A motor's terminal box needs a floor that carries the terminals and earths the motor, sealed against dust and splashing water. With the datum at the centre of the lid's joint, z toward the lid and x along the motor, the motor's 32 mm wide pad lies at z = -10.3 from x = -31.5 to 8.5, with M4 threads at (-16.5, ±9), an 8 mm wire hole at (-22, 0) and a 1.5 mm gasket to be squeezed to 1.2 mm. A 60 mm square lid is held by M4 screws at (±25.5, ±25.5) that reach z = -7, a 25 x 40 mm terminal board stands at z = -3 on M4 screws at (0, ±7) that reach 5 mm below it, and an M4 earth screw needs a seat at (20, -14), z = 3; 3,000 are needed a year.

The floor has to conduct, so it is metal, and at this volume die-cast A380 gives foot, rim, columns and boss in one shot. The die parts at the rim, where the box is widest, and the walls taper 2 degrees from there.

The floor is 4 mm thick beside the foot and 6.1 mm over it, enough for the board's screws. The corner columns keep the full 7 mm for the lid's threads.

Two stand-offs, 1.2 mm high, surround the screws to the motor. They stop the gasket's squeeze at the right height and touch bare metal, which earths the motor.

The earth screw's hole is about 8.5 mm deep with its drill point. A boss rises 6 mm above the floor for it, so 1.5 mm of metal stays below and no water can enter. Screw holes are drilled and threads tapped in a jig.

The wire hole is cast, and widens toward the lid to 8.7 mm at the floor. If it ended there, the rim's inner wall would overhang it by 0.15 mm and trap the die's pin. So the hole's taper runs on up to z = 0, where it is 9 mm wide; this takes no more than 0.15 mm off the wall.

The model, in build123d:

```python
"""Terminal base."""

import math
from build123d import *

PITCH = {3: 0.5, 4: 0.7, 5: 0.8, 8: 1.25}
CLEARANCE_D = {3: 3.4, 4: 4.5, 5: 5.5}
GASKET_GAP = 1.2
BOX_PAD_H = 44.7
LEAD_HOLE_D, LEAD_HOLE_Z, BASE_SCREW_Z, BASE_SCREW_PITCH = 8, 14.5, 20, 18
BOX_W, BOX_CORNER, BOX_X, BOX_Z, BOX_DRAFT = 60, 4.5, -55, 36.5, 2
BOX_SCREW_PITCH = BOX_W - 2 * BOX_CORNER
BASE_T = 7
BASE_CORNER = 2.7
BASE_FLOOR = -3
RIM_W = 3.5
COLUMN_R = 6.5
STANDOFF_R = 4
FOOT_Z, FOOT_FROM, FOOT_TO, FOOT_W, FOOT_CORNER = BOX_PAD_H + GASKET_GAP + BOX_X, -29.5, 8, 32, 3
LEAD_HOLE_X, BASE_SCREW_X = LEAD_HOLE_Z - BOX_Z, BASE_SCREW_Z - BOX_Z
BOARD_X = 0
BOARD_SCREW_PITCH = 14
EARTH_AT, EARTH_BOSS_D, EARTH_Z = (20, -14), 8, 3
UP = (Align.CENTER, Align.CENTER, Align.MIN)


def chamfered(profile):
    """The corners (diameter, z) of a closed profile, with its chamfers worked in."""
    corners = []
    for before, (d, z, *edge), after in zip(profile[-1:] + profile[:-1], profile, profile[1:] + profile[:1]):
        if not edge or not edge[0]:
            corners.append((d, z))
            continue
        for d_next, z_next, *_ in (before, after):
            share = edge[0] / math.hypot((d_next - d) / 2, z_next - z)
            corners.append((d + (d_next - d) * share, z + (z_next - z) * share))
    return corners


def section(profile, plane=Plane.XZ):
    """The half section of a round piece."""
    with BuildSketch(plane) as half:
        Polygon(*[(d / 2, z) for d, z in chamfered(profile)], align=None)
        for d, z, _, radius in (corner for corner in profile if len(corner) == 4):
            fillet(half.vertices().sort_by_distance((d / 2, z, 0))[0], radius)
    return half.sketch


def drill_depth(d, tap_depth):
    return tap_depth + 2 * PITCH[d]


def tapped(d, depth):
    """A blind tapped hole along -Z, with its drilled run-out."""
    core, bottom = d - PITCH[d], drill_depth(d, depth)
    with BuildPart() as hole:
        revolve(section([(0, 0), (d, 0), (d, -depth), (core, -depth), (core, -bottom), (0, -bottom - 0.18 * core)]), Axis.Z)
    return hole.part


def grid_of(x_pitch, y_pitch, x=0):
    return [(x + i * x_pitch / 2, j * y_pitch / 2) for i in ((-1, 1) if x_pitch else (0,)) for j in (-1, 1)]


BOX_HOLES, BASE_HOLES = grid_of(BOX_SCREW_PITCH, BOX_SCREW_PITCH), grid_of(0, BASE_SCREW_PITCH, BASE_SCREW_X)
BOARD_HOLES = grid_of(0, BOARD_SCREW_PITCH, BOARD_X)
BOX_SLOPE = math.tan(math.radians(BOX_DRAFT))


def box_outline(inset, z=0, column_r=0, corner=BOX_CORNER):
    """The box's square, drawn in by inset; column_r spares the four screw columns."""
    with BuildSketch(Plane.XY.offset(z)) as outline:
        RectangleRounded(BOX_W - 2 * inset, BOX_W - 2 * inset, max(corner - inset, 0.5))
        if column_r:
            with Locations(*BOX_HOLES):
                Circle(column_r, mode=Mode.SUBTRACT)
            fillet(outline.vertices(), 1)
    return outline.sketch


def foot_outline(inset=0, z=0):
    with BuildSketch(Plane.XY.offset(z)) as outline:
        with Locations(((FOOT_FROM + FOOT_TO) / 2, 0)):
            RectangleRounded(FOOT_TO - FOOT_FROM - 2 * inset, FOOT_W - 2 * inset, FOOT_CORNER - inset)
    return outline.sketch


def base_outline(inset, z):
    """The box's square with its corners cut off."""
    with BuildSketch(Plane.XY.offset(z)) as outline:
        Rectangle(BOX_W - 2 * inset, BOX_W - 2 * inset)
        chamfer(outline.vertices(), BASE_CORNER)
        fillet(outline.vertices(), 1)
    return outline.sketch


def base_casting():
    with BuildPart() as base:
        loft([base_outline(BASE_T * BOX_SLOPE, -BASE_T), base_outline(0, 0)])
        loft([foot_outline(0.2, FOOT_Z), foot_outline(0, -BASE_T)])
        loft([box_outline(RIM_W + 0.3, BASE_FLOOR, COLUMN_R + 0.8), box_outline(RIM_W, 0, COLUMN_R + 0.5)], mode=Mode.SUBTRACT)
        with Locations(*[(x, y, FOOT_Z - GASKET_GAP) for x, y in BASE_HOLES]):  # stand-offs: they limit the gasket's squeeze and earth the motor
            Cone(STANDOFF_R - 0.1, STANDOFF_R, GASKET_GAP, align=UP)
        with Locations((*EARTH_AT, BASE_FLOOR)):
            Cone(EARTH_BOSS_D / 2 + 0.3, EARTH_BOSS_D / 2, EARTH_Z - BASE_FLOOR, align=UP)
        with Locations((LEAD_HOLE_X, 0, FOOT_Z)):  # runs on past the rim's top, so that the wall doesn't trap the die's pin
            Cone(LEAD_HOLE_D / 2, LEAD_HOLE_D / 2 + 0.58, 1 - FOOT_Z, align=UP, mode=Mode.SUBTRACT)
    return base.part


EARTH_TAP_DEPTH = 6.5

with BuildPart() as base:
    add(base_casting())
    with Locations(*BOX_HOLES, *BOARD_HOLES):
        Hole(4 / 2, -FOOT_Z)
    with Locations(*BASE_HOLES):
        Hole(CLEARANCE_D[4] / 2, GASKET_GAP - FOOT_Z)
    with Locations((*EARTH_AT, EARTH_Z)):
        add(tapped(4, EARTH_TAP_DEPTH), mode=Mode.SUBTRACT)

result = base.part
```
